A U-shaped link straddles a servo and swings about its axis. Measure from that axis and the servo's mid-plane.

On one side is the horn: face at 20.5 mm, four M2 threads on a 16 mm circle, 1.5 N m at stall. On the other, a 7.7 mm bush carries the link between a washer at 20.3 mm and a flange at 24 mm. On that side, wires from the servo's plugs stand out to 20.3 mm, some 11 to 30 mm from the axis, and the link passes over them. It also has to guide its own lead, three 1.3 mm wires, from there to its far end and out.

The far end is a face 52.5 mm from the axis. It takes 25 x 38 mm spacers on M2 screws at (±8, ±8). Two such links follow each other: the second swings about its servo, 150° forward over the first and 140° back. Yearly need is 4,000; classroom use.

Two cheeks 41 mm apart and 3.2 mm thick join a 3 mm web. The horn cheek's screws sit in counterbores over 1.5 mm floors: 47 N each at stall, or 16 MPa in PC. The other cheek turns on its bush in an 8 mm bore.

The servo's wires nearly touch that cheek, so it is relieved inside by about 1.3 mm from 11.5 to 30 mm out, with some 2 mm of wall left. The link's own lead lies in the relief, then in a channel, and leaves through a window in the corner.

The front is open so that the second link, as it folds, can take the spacers on the end of the first, 38 mm wide, between its cheeks. At the back a 1.8 mm skirt ties the cheeks together, with an arch below it. Two lips, 1.2 mm high and 25.2 mm apart, locate the spacers.

Moulding forms relief, channels and counterbores without further work. It asks for slides and 0.6° of draft, so the cheeks open slightly toward the pivot.

The model, in FreeCAD:

```python
"""Long bracket. Its pivot lies along y through the origin, with the horn on -y and the bush, the idler side, on +y.
Open in front, on -x, so that it folds right in over the link before it."""

import math
import FreeCAD as App
import Part
from FreeCAD import Vector

GRID = 8  # hole grid of horns, brackets and spacers
M2_HOLE = 2.2
M2_SINK = 4.2  # counterbore for an M2 cap head
DRAFT = 0.6
SLOPE = math.tan(math.radians(DRAFT))
SIDES = (-1, 1)
HORN_FACE = 20.5
FRAME_HALF, FRAME_LONG = 12.5, 19  # half sizes of webs and spacers
WEB_T = 3
OPENING_D, OPENING_W, OPENING_L = 8, 6, 9.6
CHEEK_T, CHEEK_R, CHEEK_FLOOR, PIVOT_D = 3.2, 11, 1.5, 8
CHEEK_OUT = HORN_FACE + CHEEK_T
CHEEK_SEAT, CHEEK_PAD, CHEEK_BEVEL, CHEEK_TIP = 10, 13, 6, 1.5
SHOULDER_CHAMFER, HAUNCH_H, HAUNCH_IN = 5.5, 2.2, 18.5
WINDOW_HALF, WINDOW_IN = 5, 18
SKIRT_T = 1.8
LONG_ARCH_R = 4
LONG_H, LONG_HALF, LONG_KINK, LONG_SKIRT, LONG_WINDOW, LIP_H = 52.5, 14, 22, 38.6, 45, 1.2
CHANNEL_HALF, CHANNEL_MOUTH, CHANNEL_FLOOR, CHANNEL_FLARE = 2.8, 20.2, 21.6, 3.1
RELIEF_Z, RELIEF_FLOOR = (11.5, 30), 21.7  # inside the long bracket's idler cheek, where it passes over plugs, wires and hooks
HORN_HOLES = [(GRID, 0), (0, GRID), (-GRID, 0), (0, -GRID)]
STACK_HOLES = [(sx * GRID, sy * GRID) for sx in SIDES for sy in SIDES]
WEB_HOLES = STACK_HOLES + [(sx * GRID, sy * 2 * GRID) for sx in SIDES for sy in SIDES] + HORN_HOLES


def mirrored(points):
    """An outline from its half on +x, which runs upward."""
    return points + [(-x, y) for x, y in points[::-1]]


def polygon(points):
    """A closed wire through the points."""
    return Part.makePolygon(points + points[:1])


def along_x(outline, reach):
    """A YZ outline, extruded by reach both ways."""
    return Part.Face(polygon([Vector(-reach, y, z) for y, z in outline])).extrude(Vector(2 * reach, 0, 0))


def along_y(outline, reach):
    """An XZ outline, extruded by reach both ways."""
    return Part.Face(polygon([Vector(x, -reach, z) for x, z in outline])).extrude(Vector(0, 2 * reach, 0))


def cable_opening(z, depth):
    slot = Part.makeBox(OPENING_W, OPENING_L, depth, Vector(-OPENING_W / 2, -OPENING_L / 2, z))
    slot = slot.makeFillet(0.5, [e for e in slot.Edges if e.BoundBox.ZLength > depth / 2])
    return slot.fuse(Part.makeCylinder(OPENING_D / 2, depth, Vector(0, 0, z))).removeSplitter()


def u_outline(height, half, kink):
    """A U bracket seen along its pivot: widest at the kink, drafted above it."""
    turn = math.atan2(kink, half) - math.acos(CHEEK_R / math.hypot(half, kink))
    touch = (CHEEK_R * math.cos(turn), CHEEK_R * math.sin(turn))
    outline = mirrored([touch, (half, kink), (half - (height - kink) * SLOPE, height)])
    points = [Vector(x, -CHEEK_OUT, z) for x, z in outline]
    arc = Part.Arc(points[-1], Vector(0, -CHEEK_OUT, -CHEEK_R), points[0]).toShape()
    return Part.Face(Part.Wire(Part.makePolygon(points).Edges + [arc]))


def u_inside(z):
    """Half the room between the cheeks. They open by their draft; the horn's screws draw theirs flat, by 0.2 at most."""
    return HORN_FACE - (z - CHEEK_SEAT) * SLOPE


def u_room(height, half, kink, skirts, arch_r):
    """All that lies between the cheeks: the room under the web, and the arch under each skirt."""
    ceiling, bottom = height - WEB_T, -CHEEK_R - 1
    knee = ceiling - HAUNCH_H
    room = along_x(mirrored([(u_inside(bottom), bottom), (u_inside(knee), knee), (HAUNCH_IN, ceiling)]), 2 * half)
    for side, skirt in zip(SIDES, skirts):
        if skirt is None:
            continue
        inner = half - SKIRT_T - (ceiling - kink) * SLOPE
        wall = [(side * (inner + (ceiling - bottom) * SLOPE), bottom), (side * 3 * half, bottom), (side * 3 * half, ceiling), (side * inner, ceiling)]
        arch = along_x(mirrored([(u_inside(bottom), bottom), (u_inside(skirt), skirt)]), 3 * half)
        corners = [e for e in arch.Edges if abs(e.CenterOfMass.x) < 0.01 and abs(e.CenterOfMass.z - skirt) < 0.01]
        arch = arch.makeFillet(arch_r, corners)
        room = room.cut(along_y(wall, CHEEK_OUT).cut(arch))
    return room.removeSplitter()


def u_side_cuts(height, window, rows):
    """What goes in from outside the cheek on +y: pivot bore, screw holes and the cable window."""
    rise = (CHEEK_OUT - WINDOW_IN) * SLOPE
    inward = Vector(0, -1, 0)
    cuts = [Part.makeCylinder(PIVOT_D / 2, CHEEK_T + 0.5, Vector(0, CHEEK_OUT, 0), inward)]
    for x, z in HORN_HOLES + [(s * GRID, z) for s in SIDES for z in rows]:
        cuts.append(Part.makeCylinder(M2_HOLE / 2, CHEEK_T + 0.5, Vector(x, CHEEK_OUT, z), inward))
    for x, z in HORN_HOLES:
        cuts.append(Part.makeCylinder(M2_SINK / 2, CHEEK_T - CHEEK_FLOOR, Vector(x, CHEEK_OUT, z), inward))
    sections = []
    for y, grow in ((CHEEK_OUT, rise), (WINDOW_IN, 0)):
        outline = mirrored([(WINDOW_HALF + grow, window - grow), (WINDOW_HALF + grow, height + 2)])
        sections.append(polygon([Vector(x, y, z) for x, z in outline]))
    cuts.append(Part.makeLoft(sections, True, True))
    return cuts


def u_bracket(height, half, kink, skirts, arch_r, window, rows, lip=0.0):
    top = height + lip
    # the bevel at the tip runs on below the cheek
    front = [(HORN_FACE + 2 * CHEEK_TIP - CHEEK_T, CHEEK_BEVEL - 2 * CHEEK_R), (CHEEK_OUT, -CHEEK_BEVEL),
             (CHEEK_OUT, height - SHOULDER_CHAMFER), (FRAME_LONG, height)]
    cuts = u_side_cuts(height, window, rows)
    bracket = u_outline(top, half, kink).extrude(Vector(0, 2 * CHEEK_OUT, 0))
    bracket = bracket.common(along_x(mirrored(front + [(FRAME_LONG, top)] * bool(lip)), half + 1))
    if lip:  # two lips locate the spacers
        width = 2 * FRAME_HALF + 0.2
        bracket = bracket.cut(Part.makeBox(width, 2 * CHEEK_OUT, lip, Vector(-width / 2, -CHEEK_OUT, height)))
    bracket = bracket.cut(u_room(height, half, kink, skirts, arch_r))
    bracket = bracket.cut(cuts)
    bracket = bracket.cut([c.mirror(Vector(0, 0, 0), Vector(0, 1, 0)) for c in cuts])
    low, depth = height - WEB_T - 1, WEB_T + 2
    holes = [Part.makeCylinder(M2_HOLE / 2, depth, Vector(x, y, low)) for x, y in WEB_HOLES]
    return bracket.cut([cable_opening(low, depth)] + holes).removeSplitter()


LONG = dict(height=LONG_H, half=LONG_HALF, kink=LONG_KINK, skirts=(None, LONG_SKIRT), arch_r=LONG_ARCH_R, window=LONG_WINDOW, rows=(2 * GRID, 4 * GRID), lip=LIP_H)


def cheek_channel(side):
    """The cable channel inside a cheek, which widens into the window. On the idler side it starts from the relief."""
    foot, flare = CHEEK_PAD + 1, math.tan(math.radians(CHANNEL_FLARE))
    sections = []
    for z in (RELIEF_Z[1] if side > 0 else foot, LONG_H):
        rise = z - foot
        floor, mouth = CHANNEL_FLOOR + rise * SLOPE, CHANNEL_MOUTH - rise * flare
        half = CHANNEL_HALF + rise * flare
        outline = mirrored([(half, side * mouth), (half, side * floor)])
        sections.append(polygon([Vector(x, y, z) for x, y in outline]))
    return Part.makeLoft(sections, True, True)


def cheek_relief(reach=LONG_HALF + 1):
    """Runs right across the idler cheek, and deepens toward +x by its draft."""
    outline = [(-reach, WINDOW_IN), (reach, WINDOW_IN), (reach, RELIEF_FLOOR + reach * SLOPE), (-reach, RELIEF_FLOOR - reach * SLOPE)]
    face = Part.Face(polygon([Vector(x, y, RELIEF_Z[0]) for x, y in outline]))
    return face.extrude(Vector(0, 0, RELIEF_Z[1] - RELIEF_Z[0]))


bracket = u_bracket(**LONG)
for cut in [cheek_relief(), *[cheek_channel(s) for s in SIDES]]:
    bracket = bracket.cut(cut)

result = bracket.removeSplitter()
Part.show(result)
```
